Please design the corner post of a wheeled laboratory cart. One design has to serve all four corners; we need 200 a year.

Datum: centre of the bottom end, z up. A castor plate sits under the post, with four M8 screws at x, y = ±20 mm that reach 12 mm into it. Rails of 40 mm slot-8 profile, tapped M8 in their end centres, butt against two adjacent faces, 20 mm in from the post's outer faces. Their axes lie at z = 60 and 790 on both faces. On one face the lower rail is 80 mm high and has a second thread at z = 20. A plastic cap with four pegs for 6.8 mm bores at ±20 mm closes the top at z = 810.

The cart weighs 230 kg and may stand on two diagonal posts, 1.13 kN each. The castor's wheel meets the floor up to 68 mm to the side of the post's axis. Indoor use.

The rails already use slot-8 profile, so the post is the same system: 80 mm square 6063-T6, anodised, sawn to 810 mm and drilled in a jig. Its four cores match the castor plate's screws. With about 2,000 mm² of section, 1.13 kN gives 0.6 MPa. At 68 mm off the axis it also bends the post with 77 N m, which on a section modulus of about 36,000 mm³ adds 2.1 MPa. That makes 2.7 MPa, so the joints set the size, not strength.

Each rail carries a headed screw in its end, and the head slides into the post's slot. A 7 mm hole, drilled from the opposite face and 70 mm deep, breaks into that slot and lets a key reach the head. The holes lie at z = 20, 60 and 790 on two adjacent faces. Turning the post by 90° then suits the next corner, and one hole per post stays unused.

Only the bottom cores are tapped, 15.5 mm deep for 12 mm of screw. The top ones stay plain for the cap's pegs. The sawn ends are broken by 0.25 mm.

CAD program (CadQuery, mm):

```python
"""Corner post."""

import cadquery as cq

CUT_EDGE = 0.25  # broken by hand on pieces too long to tumble
CART_TOP, CART_BOTTOM = 975, 165
GRID, POST = 40, 80  # slot 8 profiles
POST_LENGTH = CART_TOP - CART_BOTTOM
TAP_DRILL = {8: 6.8}
SLOT = [(-4.1, 0), (-4.1, 4), (-10, 4), (-10, 7), (-4.75, 12.25), (4.75, 12.25), (10, 7), (10, 4), (4.1, 4), (4.1, 0)]  # across, deep


def quarter_turns(points, turns):
    for _ in range(turns):
        points = [(-y, x) for x, y in points]
    return points


def key_holes(plane):
    """Holes for the key that tightens a neighbour's central screw."""
    points = [(-GRID / 2, z) for z in (20, 60, POST_LENGTH - 20)]
    return cq.Workplane(plane).pushPoints(points).circle(7 / 2).extrude(POST / 2, both=True)


slots = cq.Workplane("XY")
for side in range(4):
    for line in (-GRID / 2, GRID / 2):
        slots = slots.polyline(quarter_turns([(line + u, POST / 2 - deep) for u, deep in SLOT], side)).close()
slots = slots.extrude(POST_LENGTH)

arm = [(13, 17), (13, 25), (7.5, 31), (7.5, 37), (-7.5, 37), (-7.5, 31), (-13, 25), (-13, 17)]
hollow = (
    cq.Workplane("XY")
    .polyline([p for side in range(4) for p in quarter_turns(arm, side)])
    .close()
    .extrude(POST_LENGTH)
)
cores = cq.Workplane("XY").rarray(GRID, GRID, 2, 2).circle(TAP_DRILL[8] / 2).extrude(POST_LENGTH)
corners = cq.Workplane("XY").rarray(POST - 10, POST - 10, 2, 2).circle(2.6).extrude(POST_LENGTH)

profile = (
    cq.Workplane("XY")
    .box(POST, POST, POST_LENGTH, centered=(True, True, False))
    .edges("|Z")
    .fillet(4)
    .cut(slots)
    .cut(hollow)
    .cut(cores)
    .cut(corners)
    .faces("|Z")
    .edges()
    .chamfer(CUT_EDGE)
)

# cores tapped M8 at the lower end
taps = cq.Workplane("XY").rarray(GRID, GRID, 2, 2).circle(8 / 2).extrude(15.5)

result = profile.cut(key_holes("YZ")).cut(key_holes("XZ")).cut(taps)
```
